- Guides a sprung steel cap in the head of a foot pump, holds it down, and sets the height at which a pedal's arm meets it.
- Datum: floor of the blind pocket that holds the cap.
- Pocket: M18 × 1 thread from 4.5 to 17.5 mm, open above through a 19 mm spot face.
- Cap: hardened, ground to 14.45 mm, sliding 3 mm. Its 16.6 mm rim must be stopped at 6.5 mm, adjustable by some tenths with the cap in place and standing out at the top.
- The arm comes down to 20 mm.
- Forces: 127 N upward from the spring, up to 60 N sideways from the cap.
- 80,000 movements, little grease.
- Yearly need: 4,000.

A hollow screw can do all three jobs: its bore guides, its lower face stops the rim, and its thread sets the height by 1 mm a turn. Each time the arm presses the cap down, the rim leaves the screw and the thread is unloaded, so friction alone won't keep the setting over 80,000 movements: anaerobic compound on the thread locks it, and the height is set before this cures.

The mating cap is hard steel with little grease, so the screw is phosphor bronze. It is turned from bar, with thread and 14.5 mm bore cut in one chucking to keep them in line. A length of 12 mm gives the cap a guide nearly as long as it is wide, and puts the top at 18.5 mm, 1.5 mm under the arm. The side force is then only 60 / (14.5 × 12) = 0.3 MPa.

The wall under the thread is little over 1 mm, too thin for a hexagon socket, and the cap fills the middle anyway. So the top has a slot 3 mm wide and 1.5 mm deep right across, for a tubular key that fits over the cap. Chamfers at the lower end start the thread and ease the bore's edge.

The part in CadQuery (millimetres):

```python
"""Release screw. Its top at z = 0, slotted for a tubular key."""

import cadquery as cq

EDGE = 0.5
CAP_D = 14.5
CAP_M, CAP_SCREW_L, CAP_KEY_W, CAP_KEY_DEPTH = 18, 12, 3, 1.5  # the hollow screw guides the cap in its plain bore, and sets its height by the rim

screw = (
    cq.Workplane("XY")
    .circle(CAP_M / 2)
    .circle(CAP_D / 2)
    .extrude(-CAP_SCREW_L)
    .faces("<Z")
    .edges(cq.selectors.RadiusNthSelector(-1))
    .chamfer(EDGE)
    .faces("<Z")
    .edges(cq.selectors.RadiusNthSelector(0))
    .chamfer(EDGE / 2)
)
key_slot = (
    cq.Workplane("XY")
    .rect(2 * CAP_M, CAP_KEY_W)
    .extrude(-CAP_KEY_DEPTH)
)

result = screw.cut(key_slot)
```
